A roller brush is built from short sections that each rock by 2.5° on their shaft to follow uneven glass, and this part is the body of one 240 mm section. Bought bristle rings with a 60 mm bore are glued on it; inside are a 22 mm shaft with a cross pin, a slotted spring pin 6 x 55 mm whose ends open to between 6.4 and 6.7 mm outside the shaft, at the section's middle, which drives it with up to 15 Nm, and two foam rings, 40 mm outside and 10 mm thick, centred 55 mm to either side of the pin. At one end, in half the sections, a fixed bearing housing, 40 mm in diameter, reaches 56 mm into the section and must never be touched. The section should also tilt a little across the pin, it runs in water, and 600 are wanted a year.

The bristle rings and the foam give the tube: 60 mm outside, 40 mm inside. ABS tube is light, doesn't mind water and takes glue, and it needs only sawing, boring and slotting.

One end is bored to 53 mm for 58 mm, to go over the bearing housing. That leaves 6.5 mm all round. At 2.5° the end of the section, 120 mm from the pin, moves 5.2 mm, so 1.3 mm remains (0.3 mm when tilted both ways, with the pin's play in its slot). The wall is 3.5 mm. The wide bore and its short taper end just before the first foam ring, which needs the 40 mm bore.

For the pin there is a slot through both walls, 6.9 mm wide and 7.7 mm along the axis. The section turns about the pin, and the slot's length is there to let it tilt the other way. The pin's open ends set the width: a 6.4 mm slot would pinch them by up to 0.3 mm, and the section couldn't rock freely. At 6.9 mm the thickest pin has 0.2 mm of play. With the pin in the middle of the slot's width, the section tilts 1.0° to 1.4° the other way. Under drive the pin lies against the slot's side, where the round ends leave it 0.4 mm each way, or 0.8° of tilt. At 15 Nm the pin presses with about 320 N on 7.5 mm of each wall, or about 6.5 MPa.

The model, in CadQuery:

```python
"""Short core."""

import cadquery as cq

SHORT_BRUSH = 240
CORE_D = 60
CORE_BORE = 40
CORE_MOUTH, CORE_MOUTH_L = 53, 58  # room to rock over the bearing cartridge
ROCK_SLOT_L, ROCK_SLOT_W = 7.7, 6.9  # room for the pin's open ends in the core, so that a section keeps its tilt while it turns

edge = 0.5
length = SHORT_BRUSH

core_tube = (
    cq.Workplane("XZ")
    .polyline([
        (CORE_D / 2 - edge, 0),
        (CORE_D / 2, edge),
        (CORE_D / 2, length - edge),
        (CORE_D / 2 - edge, length),
        (CORE_BORE / 2 + edge, length),
        (CORE_BORE / 2, length - edge),
        (CORE_BORE / 2, CORE_MOUTH_L + 1.5),
        ((CORE_BORE + 3) / 2, CORE_MOUTH_L),
        (CORE_MOUTH / 2, CORE_MOUTH_L),
        (CORE_MOUTH / 2, edge),
        (CORE_MOUTH / 2 + edge, 0),
    ])
    .close()
    .revolve(360, (0, 0, 0), (0, 1, 0))
)

core_slot = (
    cq.Workplane("YZ")
    .center(0, length / 2)
    .slot2D(ROCK_SLOT_L, ROCK_SLOT_W, 90)
    .extrude(CORE_D, both=True)
)

result = core_tube.cut(core_slot)
```
